When a tug turns too sharply, its dolly's drawbar must meet a rubber stop before it hits the tug, and this arm carries that stop on one side; the other side mirrors it, so 200 are needed a year. From the coupling pin's axis, with x sideways and y aft, the tug's 5 mm rear wall has its outer face at y -39 and 9 mm holes at x 148 and 197, level with the drawbar's middle. The stop, 30 mm across and 20 mm high with an M8 x 10 stud, seats at x 155, y 32 and points aft and inward, 30° off the y axis, where it takes up to 1,020 N along its own axis.

The stop's force runs forward and outward from its seat and reaches the wall at x 196. I make the arm's foot span x 130 to 215, so that line falls inside it. The arm is then pressed against the wall instead of being prised off, and its two screws see mainly the 510 N sideways share.

That allows a plain flat piece, laser-cut from 15 mm S235, with no weld or gusset. The end is cut square to the stop and is 44 mm wide, so the 30 mm rubber is backed across its full width, though it overhangs the plate by 7.5 mm above and below.

All three M8 threads enter the edges at mid-thickness, 17 mm deep, with 3.5 mm of steel on each side. Because nothing differs between the two faces, the same piece turned over serves the other side of the tug.

CAD program (CadQuery, mm):

```python
"""Yaw arm. The origin lies 350 mm ahead of the coupling pin's axis, at the arm's mid-thickness."""

import math
import cadquery as cq

SIDES = (1, -1)
FORE = (0, -1, 0)
AFT = (0, 1, 0)
PITCH = {3: 0.5, 4: 0.7, 5: 0.8, 6: 1, 8: 1.25, 10: 1.5}
TAP_DRILL = {3: 2.5, 4: 3.3, 5: 4.2, 6: 5, 8: 6.8, 10: 8.5}
REAR_Y, REAR_T = 306, 5  # inner face of the rear wall
REAR_OUT = REAR_Y + REAR_T
ARM_T = 15
BUFFER_H = 20
BUMP_STOP_D = 30
PIN_Y = 350
YAW = 60
YAW_STOP_AT, YAW_ARM_X, YAW_ARM_SCREWS_X = 150, (130, 215), (148, 197)  # the drawbar meets rubber this far from the pin
PROFILE = 60


def seats(points, way, across):
    """Places whose z points out of the work."""
    return [cq.Location(cq.Plane(origin=p, xDir=across, normal=way)) for p in points]


def tap_blind(body, places, size, depth):
    """The thread, the tap drill three pitches deeper, and the drill's point."""
    core, floor = TAP_DRILL[size] / 2, depth + 3 * PITCH[size]
    tap = (
        cq.Workplane("XZ")
        .polyline([(0, 0), (size / 2, 0), (size / 2, -depth), (core, -depth), (core, -floor), (0, -floor - core * math.tan(math.radians(31)))])
        .close()
        .revolve(360, (0, 0, 0), (0, 1, 0))
        .val()
    )
    for place in places:
        body = body.cut(cq.Workplane(obj=tap.moved(place)))
    return body


YAW_ARM_TAPS = seats([(x, REAR_OUT, 0) for x in YAW_ARM_SCREWS_X], FORE, (1, 0, 0))
YAW_STOP_SEAT = cq.Location((0, PIN_Y, 0), (0, 0, 1), -YAW) * seats([(PROFILE / 2 + BUFFER_H, YAW_STOP_AT, 0)], (-1, 0, 0), AFT)[0]
EDGE_THREAD = 17

tip = [(YAW_STOP_SEAT * cq.Location((s * (BUMP_STOP_D / 2 + 7), 0, 0))).toTuple()[0][:2] for s in SIDES]
arm = (
    cq.Workplane("XY")
    .polyline([*[(x, REAR_OUT) for x in YAW_ARM_X], *tip])
    .close()
    .extrude(ARM_T / 2, both=True)
    .edges("|Z")
    .filter(lambda e: e.Center().y > REAR_OUT + 1)
    .fillet(4)
)
arm = tap_blind(arm, YAW_ARM_TAPS + [YAW_STOP_SEAT], 8, EDGE_THREAD)

result = arm
```
